A robot's hollow pedestal column lets out its supply cable and air hose low at the back, through two 56 mm openings that are also used to fish the lines out. This part closes both openings and carries an M25 x 1.5 gland for the 15 mm cable and an M16 x 1.5 gland for the 8 mm hose, each with 6 mm of thread. From the midpoint between the openings, their centres lie 32 mm below (cable) and 32 mm above (hose). The column has four M5 threads at ±26 mm across and ±70 mm up and down. Its flat face ends 38 mm to one side of the centreline. The floor is hosed down, and 800 are needed a year.

The part must come off while the lines are threaded, then seal two large holes on a wet floor. A flat plate does that. It is 304 stainless, cut by laser, tapped, tumbled and passivated, so no coating can chip.

At 72 x 160 mm it overlaps the openings by 8 mm at the sides and 20 mm at the ends, which leaves a continuous land for sealant, and it stays on the column's flat. The 5 mm thickness gives the glands a little over three turns of their 1.5 mm thread. A thinner sheet would need lock nuts behind it, out of reach once the plate is on.

Both glands sit on the centreline, over the middle of their openings, so cable and hose pass straight through. The four screw holes are 5.5 mm, and the corners are rounded to 6 mm.

CAD program (FreeCAD, mm):

```python
"""Gland plate. The origin lies midway between the openings, on the column's face; y points down, z away from the column."""

import FreeCAD as App
import Part
from FreeCAD import Vector

CLEARANCE = {3: 3.4, 4: 4.5, 5: 5.5, 6: 6.6, 8: 9, 10: 11}
CABLE_GLAND = dict(m=25, entry=83)
HOSE_GLAND = dict(m=16, entry=147)
HATCH_AT = (52, 115)
GLAND_PLATE, GLAND_PLATE_T, GLAND_PLATE_CORNER, GLAND_PLATE_SCREWS = (72, 160), 5, 6, (52, 140)


def drill(shape, places, d, depth):
    holes = [Part.makeCylinder(d / 2, depth, p, Vector(0, 0, -1)) for p in places]
    return shape.cut(holes)


GLAND_PLATE_HOLES = [
    Vector(x * GLAND_PLATE_SCREWS[0] / 2, y * GLAND_PLATE_SCREWS[1] / 2, GLAND_PLATE_T)
    for x in (-1, 1)
    for y in (-1, 1)
]


def lower_gland(g, z=GLAND_PLATE_T):
    """On the gland plate."""
    return Vector(0, HATCH_AT[1] - g["entry"], z)


width, height = GLAND_PLATE
part = Part.makeBox(width, height, GLAND_PLATE_T, Vector(-width / 2, -height / 2, 0))
corners = [e for e in part.Edges if e.BoundBox.ZLength > GLAND_PLATE_T / 2]
part = part.makeFillet(GLAND_PLATE_CORNER, corners)
part = drill(part, GLAND_PLATE_HOLES, CLEARANCE[5], GLAND_PLATE_T)
for g in (CABLE_GLAND, HOSE_GLAND):
    part = drill(part, [lower_gland(g)], g["m"], GLAND_PLATE_T)

result = part
Part.show(result)
```
